- Side wall of a shallow round guard that keeps hands, spatter and grit off a large gear under a turntable.
- Datum: underside of the guard's floor, at its centre; z up.
- Floor: a disc 796 mm in diameter and 3 mm thick. The band stands round its edge and is welded to it.
- Gear: 584 mm over its teeth, from z = 8 to 46; its centre is 87 mm from the datum.
- Above: the turntable's underside at z = 62. Bolt heads 8.5 mm high hang from it and sweep across the band.
- No load but knocks; the guard tilts with the table. Fitters reach over its rim.
- Workshop with weld spatter. 40 a year.

Only the height is a close call. The band must hide a gear that ends at z = 46, and pass under bolt heads that hang down to 62 - 8.5 = 53.5 mm. At 50 mm it covers the gear by 4 mm and leaves the heads 3.5 mm.

The inside diameter is the floor's 796 mm. The gear sits off centre, so its teeth come nearest at 398 - (87 + 292) = 19 mm, well clear.

I cut a strip of 2 mm DC01, about 2.5 m long, roll it to a ring and close it with one weld. Soft sheet rolls evenly, and 2 mm stands up to knocks without a flange on the rim, for which there is no height to spare. Both outer edges are broken by 0.3 mm, because hands reach over them. A hand that reaches over the rim bears on the inner edge at the top too, and would find it sharp if only the outer ones were broken, so that one is also broken by 0.3 mm. The inner edge at the bottom lies against the floor, out of reach, and stays square.

CAD program (CadQuery, mm):

```python
"""Gear guard band."""

import cadquery as cq

PAN_R = 400
BAND_T = 2
PAN_H = 50  # the heads of the work's carriage bolts pass over the band's top edge
SHEET_BREAK = 0.3

band = cq.Workplane("XY").circle(PAN_R).circle(PAN_R - BAND_T).extrude(PAN_H)

rims = band.edges(cq.selectors.RadiusNthSelector(-1))
inner_top = band.faces(">Z").edges(cq.selectors.RadiusNthSelector(0))  # hands bear on it when they reach over the rim
band = band.newObject(rims.vals() + inner_top.vals()).chamfer(SHEET_BREAK)

result = band
```
